One person pushes and steers a charging cart of up to 120 kg by this handle. It must take 250 N, pulled outward or pressed down, at the middle of the grip. It is used indoors by many hands.

The handle stands on a flat upright steel cover. Take the point midway between its two fixings as datum. The fixings are 143 mm to either side, and M8 bolts come through the cover from inside. They need a nut on the handle's side that can't turn, 13 mm square and 6.5 mm thick.

The cover is recessed 7 mm. Its side borders are 170 mm from the datum. The cart's top edge, also 7 mm proud, runs from 36 to 52 mm above it. Fingers need at least 25 mm of clear space behind the grip. No bolt head should show. We make 1,000 carts a year.

A single moulding can include grip, legs and nut pockets. Glass-filled nylon, PA6-GF30, gives the stiffness and doesn't feel cold like steel.

The legs leave the cover at the bolts, sweep 50 mm out and turn up through a 27 mm radius. The grip's centre line is 47 mm above the fixings, and 30 mm stays clear between grip and top edge. The grip is 26 mm deep and 22 mm high, with 5 mm rounded edges, and dips slightly in the middle.

A solid bar this thick would sink and warp. A slide cores it out from below to walls of about 2.7 to 4 mm, with four ribs across the grip. The nuts go in through the same hollow, whose sides stop them turning.

Left to run down to the bend, each leg's front wall would thin to a 25° knife edge, 12 mm above the fixings, where hands can reach it. So that wall ends in a full round about 19 mm above the fixings, where it is still 2.5 mm thick. The rest of the hollow's rim would be sharp too, so it gets a 1 mm radius, cut into the slide. The program leaves this radius out; the drawing calls for it. At 1.6 mm the ribs are too thin to take it on both edges, so they stand at least 2 mm back from the rim.

Taken as a beam resting on its legs, the grip sees 250 x 286 / 4 = 17.9 N·m. With a section modulus of about 550 mm³ that is 33 MPa, still modest for this material.

CAD program (CadQuery, mm):

```python
"""Handle."""

import cadquery as cq
from math import cos, radians, sin, tan

HANDLE_SPAN = 286
HANDLE_OUT = 50
HANDLE_RISE = 47
GRIP_D, GRIP_W, GRIP_R, GRIP_WALL = 26, 22, 5, 3.8
KNEE_R, ARCH_R, SADDLE_R, LEG_SLOPE, GRIP_DIP, GRIP_DRAFT = 27, 18, 300, 6, 2, 6
KNEE = (KNEE_R - HANDLE_OUT, HANDLE_RISE - ARCH_R)  # the centre of the legs' upward bend
HANDLE_BOLT = 8.5
WALL_END, WALL_END_R = 20.8, 1.5  # the legs' front walls end in a full round, before the bend thins them to an edge


def on_circle(center, r, angle):
    """The point of a circle at an angle in degrees."""
    return (center[0] + r * cos(radians(angle)), center[1] + r * sin(radians(angle)))


def leg_line(y=0.0, inward=0.0):
    """A leg's middle line in x and z, from where it stands upright to behind its foot."""
    r, end = KNEE_R - inward, 270 - LEG_SLOPE
    return (
        cq.Workplane("XZ", origin=(0, y, 0))
        .moveTo(KNEE[0] - r, KNEE[1])
        .threePointArc(on_circle(KNEE, r, (180 + end) / 2), on_circle(KNEE, r, end))
        .polarLine(HANDLE_OUT, -LEG_SLOPE)
    )


def grip_line(x=0.0, inward=0.0):
    """The grip's middle line in y and z, from one upright leg to the other; it dips a little in the middle."""
    r, dip = ARCH_R - inward, radians(GRIP_DIP)
    center = (HANDLE_SPAN / 2 - ARCH_R, KNEE[1])
    crest = on_circle(center, r, 90 + GRIP_DIP)
    saddle_y = (SADDLE_R + inward) * sin(dip)
    saddle_z = crest[1] - (crest[0] - saddle_y) * tan(dip)
    return (
        cq.Workplane("YZ", origin=(x, 0, 0))
        .moveTo(center[0] + r, center[1])
        .threePointArc(on_circle(center, r, 45 + GRIP_DIP / 2), crest)
        .lineTo(saddle_y, saddle_z)
        .tangentArcPoint((-saddle_y, saddle_z), relative=False)
        .lineTo(-crest[0], crest[1])
        .tangentArcPoint((-center[0] - r, center[1]), relative=False)
    )


def make_handle_hollow():  # cores the handle out from below; the rim's 1 mm radius is left to the drawing
    low, high, side, outer = -GRIP_D, HANDLE_RISE + GRIP_W, GRIP_W / 2 - GRIP_WALL, HANDLE_OUT + GRIP_D / 2 - GRIP_WALL + 0.6
    outline = (
        cq.Sketch()
        .push([(-outer, 0)])  # runs out in front, where the front wall bounds it
        .rect(2 * (outer - GRIP_WALL), HANDLE_SPAN + 2 * side + 0.4)
        .reset()
        .vertices()
        .fillet(1.2)
        .reset()
        .push([(KNEE[0] - KNEE_R + GRIP_D / 2 - 2 + HANDLE_OUT / 2, 0)])
        .rect(HANDLE_OUT, HANDLE_SPAN - 2 * side - 0.4, mode="s")
        .reset()
    )
    hollow = cq.Workplane("XY", origin=(0, 0, low)).placeSketch(outline).extrude(high - low, taper=0.6)

    # the roof of the grip
    grip_roof = (
        grip_line(inward=-side)
        .lineTo(-HANDLE_SPAN / 2 - side - 2, low)
        .lineTo(HANDLE_SPAN / 2 + side + 2, low)
        .close()
        .extrude(-2 * outer)
    )

    # the roof of the legs
    inward = GRIP_D / 2 - GRIP_WALL
    leg_roof = (
        leg_line(inward=inward)
        .vLineTo(high)
        .lineTo(KNEE[0] - KNEE_R + inward - 0.4, high)
        .close()
        .extrude(HANDLE_SPAN, both=True)
    )

    # the front wall
    inside = 0.5 - outer
    front_wall = (
        cq.Workplane("XZ")
        .moveTo(inside, WALL_END)
        .threePointArc((inside - WALL_END_R, WALL_END - WALL_END_R), (inside - 2 * WALL_END_R, WALL_END))
        .lineTo(-2 * outer, WALL_END)
        .lineTo(-2 * outer, high)
        .lineTo(inside + 0.5, high)
        .close()
        .extrude(HANDLE_SPAN, both=True)
    )

    # ribs, set back from the rim
    foot = KNEE[1] + 9
    rib = [(-0.8, foot), (0.8, foot), (1.2, high), (-1.2, high), (-0.8, foot)]
    rib_section = cq.Sketch().rarray(HANDLE_SPAN / 5, 1, 4, 1).polygon(rib).reset()
    ribs = cq.Workplane("YZ").placeSketch(rib_section).extrude(-2 * outer)

    return hollow.intersect(grip_roof).cut(leg_roof).cut(front_wall).cut(ribs)


crown = GRIP_D / 2 * tan(radians(GRIP_DRAFT))
d, w = GRIP_D / 2, GRIP_W / 2
section = (
    cq.Sketch()
    .polygon([(0, -w), (d, crown - w), (d, w - crown), (0, w), (-d, w - crown), (-d, crown - w), (0, -w)])
    .vertices("<X or >X")
    .fillet(GRIP_R)
    .reset()
)

handle = (
    cq.Workplane("XY", origin=(-HANDLE_OUT, HANDLE_SPAN / 2, KNEE[1]))
    .placeSketch(section)
    .sweep(grip_line(-HANDLE_OUT).wire())
)
for y in (HANDLE_SPAN / 2, -HANDLE_SPAN / 2):
    leg = (
        cq.Workplane("XY", origin=(-HANDLE_OUT, y, KNEE[1]))
        .placeSketch(section)
        .sweep(leg_line(y).wire())
    )
    handle = handle.union(leg)

behind = cq.Workplane("YZ").rect(2 * HANDLE_SPAN, 2 * HANDLE_SPAN).extrude(HANDLE_OUT)
bolts = cq.Workplane("YZ").rarray(HANDLE_SPAN, 1, 2, 1).circle(HANDLE_BOLT / 2).extrude(-2 * GRIP_WALL)

result = handle.cut(behind).cut(make_handle_hollow()).cut(bolts)
```
